Two of these push the handles of a pair of pliers apart, one on each handle, tip against tip. Datum is the centre of the fixing rivet, 1.6 mm, on the handle's flat; "ahead" is toward the joint.

- The flat runs from 3.4 mm behind to 3.5 mm ahead. From 6.2 mm ahead the handle lies 1.2 mm lower. From 19.5 mm ahead it bends away by 18 degrees, and at 31.2 mm it lies 3.7 mm below the flat.
- At rest the tool's centre line crosses the plane of the flat 31.2 mm ahead, at 35 degrees. There the two springs meet.
- Shutting the jaws swings the handle 6 degrees toward that line, about a pivot 45.3 mm ahead and 9.9 mm below the flat.

Shut, the push at the tip should be 4 to 10 N. The spring may be up to 6 mm wide. A soft sleeve covers its root. Expect 500,000 squeezes, damp hands and traces of acid. We need 60,000 a year.

A cantilever of flat strip fits the narrow space between the handles. Extra-hard stainless 301, with a strength of 1,400 MPa, needs no coating, and at 60,000 a year a progressive die can pierce, bend and cut it.

The strip is 0.6 x 4.5 mm. Its heel reaches 3 mm behind the rivet, within the flat. It runs straight for 18 mm, lifts by 5 degrees, and after another 11 mm turns back by 40 degrees. The last 3.2 mm then lie along the centre line at rest, and the rounded bend rolls on the other spring.

Shutting pushes the tip back by 1.9 mm, or 2.3 mm square to the strip. Over 25 mm that gives 3 x 190,000 x 0.6 x 2.3 / (2 x 25.4²) = 610 MPa at the seat, and about 7 N at the tip. These sizes are the spring's as it sits at rest. Free, it must be bowed 1.5 degrees further, so the die bends it by 6.5 degrees and not 5. That preload holds the tip back by about 0.3 mm at rest and adds about an eighth to both. The life is still to be tested.

The bends have inside radii of 12 and 4 mm, gentle for hard strip. The tip's corners are rounded by 1 mm.

The part in CadQuery (millimetres):

```python
"""Leaf spring, drawn as it sits at rest. Free, its bow is 1.5 degrees greater."""

from math import cos, radians, sin, tan
import cadquery as cq

REST = 12  # opening at rest, degrees
BOX_W = 13
SPLAY = 29
SPLAY_Y = -18.5
LEAF_ROOT, LEAF_TIP = 18, 3.2  # from the rivet to the bow; from the toe to the end
BOW, BOW_R, TOE_R = 5, 12, 4
LEAF_T, LEAF_W, LEAF_HEEL, LEAF_CORNER = 0.6, 4.5, 3, 1
SEAT_DOWN, SEAT_W = 26, 6.6  # along the handle, from the bend in its back to the rivet; the handle's width there
RIVET_D = 1.6


def polar(length, angle):
    return cq.Vector(length * cos(radians(angle)), length * sin(radians(angle)))


def upright(origin, angle):
    """A plane square to the arm's flat side, its X axis at this angle to the arm's."""
    return cq.Plane(origin, xDir=polar(1, angle), normal=polar(1, angle - 90))


HALF = BOX_W / 2
LEAN = REST / 2
SEAT = upright(upright((-HALF, SPLAY_Y, 0), 90 - SPLAY).toWorldCoords((-SEAT_DOWN, 0, SEAT_W)), 90 - SPLAY)
MOUTH = upright((0, 0, 0), LEAN)
TOE = SPLAY + LEAN + BOW  # turns the leaf's tip parallel to the centre line


def on_seat(along, off=0):
    return SEAT.toWorldCoords((along, 0, off))


LEAF_SLANT = (-on_seat(LEAF_ROOT, LEAF_T / 2).dot(MOUTH.xDir) - LEAF_T / 2) / sin(radians(TOE))

heel = cq.Vector(-LEAF_HEEL, LEAF_T / 2)
bow = cq.Vector(LEAF_ROOT, LEAF_T / 2)
toe = bow + polar(LEAF_SLANT, BOW)
end = toe + polar(LEAF_TIP, BOW - TOE)

# where the bends start and stop on the leaf's middle line
bow_run = (BOW_R + LEAF_T / 2) * tan(radians(BOW / 2))
toe_run = (TOE_R + LEAF_T / 2) * tan(radians(TOE / 2))
bow_start, bow_stop = bow - polar(bow_run, 0), bow + polar(bow_run, BOW)
toe_start, toe_stop = toe - polar(toe_run, BOW), toe + polar(toe_run, BOW - TOE)

# from the middle line to the upper face, along each straight
root_up = polar(LEAF_T / 2, 90)
slant_up = polar(LEAF_T / 2, 90 + BOW)
tip_up = polar(LEAF_T / 2, 90 + BOW - TOE)


def xy(point):
    return point.x, point.y


leaf = (
    cq.Workplane("XZ")
    # lower face, heel to end
    .moveTo(*xy(heel - root_up))
    .lineTo(*xy(bow_start - root_up))
    .tangentArcPoint(xy(bow_stop - slant_up), relative=False)
    .lineTo(*xy(toe_start - slant_up))
    .tangentArcPoint(xy(toe_stop - tip_up), relative=False)
    .lineTo(*xy(end - tip_up))
    # upper face, end to heel
    .lineTo(*xy(end + tip_up))
    .lineTo(*xy(toe_stop + tip_up))
    .tangentArcPoint(xy(toe_start + slant_up), relative=False)
    .lineTo(*xy(bow_stop + slant_up))
    .tangentArcPoint(xy(bow_start + root_up), relative=False)
    .lineTo(*xy(heel + root_up))
    .close()
    .extrude(LEAF_W / 2, both=True)
)

leaf = leaf.faces(">X").edges("<Y or >Y").fillet(LEAF_CORNER)
leaf = leaf.cut(cq.Workplane("XY").circle(RIVET_D / 2).extrude(LEAF_T))

result = leaf
```
